- Keeps a robot's control cable clear of its tracks, by carrying a guide eye below and beside the cable reel.
- Datum: its fixing hole, 11 mm, in the 3 mm roof of an equipment box. The box's rear wall is 22 mm behind the hole, and its floor 338 mm below the roof.
- The guide eye has an M10 stud 17 mm long, and the centre of its ring stands 22.5 mm beyond the stud's shoulder. The shoulder belongs about 450 mm below the roof and 30 mm behind the hole.
- A steadying eye at floor level, 17.5 mm wide, has its centre 42.4 mm behind the hole.
- Beside it turns the reel, whose rim comes to 12 mm from the plane in which this part hangs.
- A snagged cable may pull the guide eye with 200 N in any direction.
- Rain and mud. Quantity: 30 a year.

A single bent bar can go up from the roof, over the edge and down to the guide eye, with no joints to work loose. I take 16 mm round bar, which passes the reel's rim with 4 mm to spare and has room for an M10 thread in each end, 20 mm deep.

It rises 20 mm, bends over at a 40 mm radius and drops 470 mm. Turning 186 degrees instead of 180 leans the long leg back toward the box, through the steadying eye and to the guide's place.

The bend stretches the outer fibres by 8/40 = 20%. That is why the bar is 6061 in the softer T4 temper; T6 would be likely to crack. Below the steadying eye, 200 N at 134 mm gives 67 MPa, which T4 still carries. The bar is painted.

The part in OpenSCAD (millimetres):

```openscad
// Fairlead arm.

$fn = 192;

PITCH = 1.5;
FAIRLEAD_D = 16;
FAIRLEAD_RISE = 20;
FAIRLEAD_BEND = 40;
FAIRLEAD_TURN = 186;
FAIRLEAD_DROP = 470;
FAIRLEAD_TAP = 20;
eps = 0.01;

// A hole down from z = 0.
module drilled(d, deep) {
    translate([0, 0, -deep])
        cylinder(d = d, h = deep + eps);
}

// Blind threads, with the tap drill's run-on below them.
module tapped(size, deep) {
    drilled(size, deep);
    drilled(size - PITCH, deep + 2 * PITCH);
}

// Where the bend ends, with z pointing along the arm; it rises from the origin and bends over toward -X.
module after_bend() {
    translate([-FAIRLEAD_BEND, 0, FAIRLEAD_RISE])
        rotate([0, -FAIRLEAD_TURN, 0])
            translate([FAIRLEAD_BEND, 0, 0])
                children();
}

module arm() {
    difference() {
        union() {
            cylinder(d = FAIRLEAD_D, h = FAIRLEAD_RISE + eps);
            translate([-FAIRLEAD_BEND, 0, FAIRLEAD_RISE])
                rotate([90, 0, 0])
                    rotate_extrude(angle = FAIRLEAD_TURN)
                        translate([FAIRLEAD_BEND, 0])
                            circle(d = FAIRLEAD_D);
            after_bend()
                translate([0, 0, -eps])
                    cylinder(d = FAIRLEAD_D, h = FAIRLEAD_DROP + eps);
        }
        rotate([180, 0, 0])
            tapped(10, FAIRLEAD_TAP);
        after_bend()
            translate([0, 0, FAIRLEAD_DROP])
                tapped(10, FAIRLEAD_TAP);
    }
}

arm();
```
